Upright rods steady the moving half of a gripper as an air cylinder lifts and lowers it by 80 mm. Each rod slides through one of these bushes, and a nut on the rod lands on it to end the downward stroke.

- Rod: 8 mm across, steel, unlubricated.
- Seat: a reamed 12 mm hole through a 6 mm steel bracket. A second hole lies 36 mm away. At the hole nearer its bend, the bracket gives 1 mm for about 700 N.
- Nut: M8, 13 mm across flats, landing from above.
- Force at the stop: 350 N of hanging load plus 750 N from the cylinder, shared by four. One may meet it first.
- Landing speed 200 mm/s.
- The rods also have the cylinder's own guides beside them, so they must not bind.
- 50 mm is free below the bracket.
- 1,600 a year, in dusty air.

A dry sliding fit and a soft landing both point to acetal, turned from rod. It needs no grease, which would hold dust.

The bore is 8.5 mm, and pressing the sleeve in closes it to about 8.4 mm. The 0.4 mm of play that is left lets the cylinder's own guides lead, while the rods only limit sway; a close fit would make the two fight.

The sleeve is 12.1 mm across, so it presses into the 12 mm hole. It is 13 mm long, 7 mm more than the bracket is thick, which gives the rod a longer guide than the sheet alone.

An 18 mm flange, 3 mm thick, lies on top and takes the nut. An ordinary nut's face may be only 11.6 mm across and the bore's mouth is 9.5 mm, so about 35 mm² meets the nut. At rest an equal share of 275 N presses with 7.9 MPa, and all 1,100 N on one nut with 31 MPa, which acetal still bears.

The landing is harder. The hanging 350 N is 36 kg, and if one nut stops it alone from 200 mm/s, the bracket's give lets the force rise to 1,100 + √(1,100² + 0.2² × 36 × 700,000) = 2,600 N. That is 74 MPa, over acetal's yield of about 65 MPa, and would dent the flange. So the nut's designer is asked for an M8 flange nut as the one that lands, without serrations and at least 15.8 mm across its face. The bush's flange is flat out to 17 mm, enough for those 15.8 mm. On 125 mm² the same blow is 21 MPa. The flange also keeps the bush from being driven through its hole, and clears its neighbour by 18 mm.

That blow would also bend the bracket for good. It falls 43 mm out from the middle of the bracket's upright, which is 44 mm wide and 6 mm thick, and so bends it with 2,600 × 43 / (44 × 6² / 6) = 420 MPa. The bracket is mild steel, which yields at 235 MPa, and once bent it would tilt the bushes and pinch the rods. So the bracket's designer is asked for S500MC sheet of the same 6 mm, which yields at 500 MPa and gives no less, so the forces above stay as they are. The nut at the outer hole may also land first, 79 mm out. There the bracket gives at least (79 / 43)² = 3.4 times as much, or 1 mm for at most 210 N, and the cylinder's piston meets its own cap 5 mm after the nuts land. So that nut presses with at most 5 × 210 = 1,050 N, and bends the bracket with 1,050 × 79 / (44 × 6² / 6) = 314 MPa, which this steel bears too. The bush relies on both: an ordinary nut would dent it, and a mild steel bracket would tilt it.

The part in CadQuery (millimetres):

```python
"""Stop rod bush."""

import cadquery as cq

STOP_ROD_D = 8
BRACKET_T = 6


def flanged(bore, seat, length, flange, flange_t, edge=0.5):
    body = (
        cq.Workplane("XY")
        .circle((seat + 0.1) / 2)
        .extrude(-length)
        .faces("<Z")
        .edges()
        .chamfer(edge)
    )
    return (
        cq.Workplane("XY")
        .circle(flange / 2)
        .extrude(flange_t)
        .edges("%CIRCLE")
        .chamfer(edge)
        .union(body)
        .faces(">Z")
        .workplane(origin=(0, 0, 0))
        .hole(bore)
        .edges(cq.selectors.RadiusNthSelector(0))
        .chamfer(edge)
    )


result = flanged(bore=STOP_ROD_D + 0.5, seat=12, length=BRACKET_T + 7, flange=18, flange_t=3)
```
